- Lever plate inside a log grapple's jaw; one on each side of the middle. Datum: pivot at (0, 0), jaw closed, X outward, Z up.
- Pivot pin: 35 mm, up to 73 kN.
- Cylinder pin: 35 mm at (87, 41), up to 73 kN per plate. Both pins stand still in the plate.
- An M8 screw at (69.5, 10.7) stops the cylinder pin from turning.
- The plate is welded to the jaw's cross tube: 76.2 mm diameter, centre (3, −102).
- Inner face 67 mm from the grapple's middle. A frame boss begins at 81.2 mm and needs 1.5 mm of play.
- The forces reverse when the jaw opens.
- Mud and bark; 1,000 a year.

Between the inner face and the boss's play there are 12.7 mm, exactly one stock plate. I check whether S355 is enough at that thickness. The pivot eye has a 36 mm radius: 73,000 / ((72 − 35) × 12.7) = 155 MPa. The cylinder pin presses on its hole with 73,000 / (35 × 12.7) = 164 MPa. Both are well below yield, and S355 welds easily to the tube.

The cylinder pin gets a bigger eye, 48 mm in radius, which also leaves metal round the M8 thread. From there the outline runs down in a broad sweep to the tube.

The plate sits astride the tube like a saddle and ends just below the tube's centre. It can be set on from above, and welded on both sides along half the circumference.

The outline is laser cut, and the two pin holes are finished in line after welding, so that long pins pass freely.

The part in CadQuery (millimetres):

```python
"""The lever plate, drawn lying flat: origin at the pivot, X outward, Y is the brief's Z, and the thickness runs along Z."""

from math import asin, atan2, cos, hypot, radians, sin
import cadquery as cq

T13 = 12.7
TUBE_D = 76.2
WELD_GAP = 0.3  # the saddle's diameter over that of the tube
ROD_PIN = (87, 41)
WIDE_TUBE = (3, -102)
WIDE_LUG = [(-46, -104, 0), (48, -104, 0), (60, -66, 26), (45, -5, 80), (*ROD_PIN, 48), (0, 0, 36)]
PIVOT_D = 35
KEEPER_ARM = 35
ROD_KEEPER_WAY = 240


def polar(r, angle, centre=(0, 0)):
    return centre[0] + r * cos(radians(angle)), centre[1] + r * sin(radians(angle))


def taut(circles, plane="XY"):
    """An outline drawn taut round circles (x, y, radius), anticlockwise; radius 0 is a corner, a negative one a hollow."""
    spans = []
    for (ax, ay, ar), (bx, by, br) in zip(circles, circles[1:] + circles[:1]):
        way = atan2(by - ay, bx - ax) + asin((ar - br) / hypot(bx - ax, by - ay))
        out_x, out_y = sin(way), -cos(way)
        spans.append(((ax + out_x * ar, ay + out_y * ar), (bx + out_x * br, by + out_y * br)))
    outline = cq.Workplane(plane).moveTo(*spans[0][0])
    for (_, end), (following, _) in zip(spans, spans[1:] + spans[:1]):
        outline = outline.lineTo(*end)
        if hypot(following[0] - end[0], following[1] - end[1]) > 1e-6:
            outline = outline.tangentArcPoint(following, relative=False)
    return outline.close()


def keeper_screw(pin, way):
    return polar(KEEPER_ARM, way, pin)


def jaw_plate(outline, thickness, *holes):
    plate = outline.extrude(thickness)
    for centre, d in holes:
        plate = plate.cut(cq.Workplane("XY").moveTo(*centre).circle(d / 2).extrude(thickness))
    return plate


result = jaw_plate(taut(WIDE_LUG), T13, ((0, 0), PIVOT_D), (ROD_PIN, PIVOT_D), (keeper_screw(ROD_PIN, ROD_KEEPER_WAY), 8), (WIDE_TUBE, TUBE_D + WELD_GAP))
```
